Two of these cradle a 190 mm anodised bottle of 26 kg in a towed sonar body, where a 30 mm wide steel strap over the top pulls the bottle down into each; 50 are needed a year. From the bottle's axis, the carrying plate's top is 54 mm below and has a 212 mm wide window under the bottle, M10 studs rise from it at ±118 mm, the strap's feet come down to 21 mm below the axis, and another plate lies 131 mm below it. In seawater and in launch snatches of five times the weight (640 N on each), the bottle must neither slide nor roll, so one 6 × 16 mm dowel stands 3 mm proud into a hole in its underside.

The cradle must not scratch the bottle's anodising or start corrosion against it, so I use HDPE. It is routed from 30 mm sheet, as wide as the strap.

Ears 296 mm across rest on the plate and take the studs through 11 mm holes. They end 24 mm below the axis, 3 mm short of the strap's feet, so the nuts always pull the strap onto the bottle and not onto the plastic. Between the ears a belly 202 mm wide drops through the window with 5 mm on each side. It reaches 112 mm below the axis, which leaves 17 mm under the bottle and 19 mm to the plate below.

The dowel needs a blind hole 13 mm deep. At 5.9 mm it grips the 6 mm pin. Both saddles have the hole, so they are one part, though only one gets the dowel.

The part in CadQuery (millimetres):

```python
"""Saddle."""

import cadquery as cq

CLEAR = {3: 3.2, 5: 5.5, 6: 6.6, 8: 9, 10: 11}
SIDES = (-1, 1)  # starboard, port
PLATE_T = 12
PLATE_Z = 222
PLATE_TOP = PLATE_Z + PLATE_T
BOTTLE_Z = 288
BOTTLE_D = 190
SADDLE_T = 30
SADDLE_EAR = (148, -24)
SADDLE_BELLY = (101, -112)
STUD_Y = 118
DOWEL_D = 6
DOWEL_L = 16
DOWEL_PROUD = 3
DOWEL_PRESS = 0.1


def saddle_body():
    """About the bottle's axis."""
    (ear_y, ear_top), (belly_y, belly_z), plate = SADDLE_EAR, SADDLE_BELLY, PLATE_TOP - BOTTLE_Z
    half = [(belly_y - 40, belly_z), (belly_y, belly_z + 40), (belly_y, plate), (ear_y, plate), (ear_y, ear_top)]
    return (
        cq.Workplane("XY")
        .polyline(half + [(-y, z) for y, z in reversed(half)])
        .close()
        .extrude(SADDLE_T)
        .edges("|Z")
        .filter(lambda e: abs(abs(e.Center().x) - belly_y) < 0.1 and abs(e.Center().y - plate) < 0.1)
        .fillet(4.5)
        .cut(cq.Workplane("XY").circle(BOTTLE_D / 2).extrude(SADDLE_T))
    )


studs = (
    cq.Workplane("XZ", origin=(0, 0, SADDLE_T / 2))
    .pushPoints([(side * STUD_Y, 0) for side in SIDES])
    .circle(CLEAR[10] / 2)
    .extrude(-SADDLE_BELLY[1])
)
dowel = (
    cq.Workplane("XZ", origin=(0, -BOTTLE_D / 2, SADDLE_T / 2))
    .circle((DOWEL_D - DOWEL_PRESS) / 2)
    .extrude(DOWEL_L - DOWEL_PROUD, both=True)
)

result = saddle_body().cut(studs).cut(dowel)
```
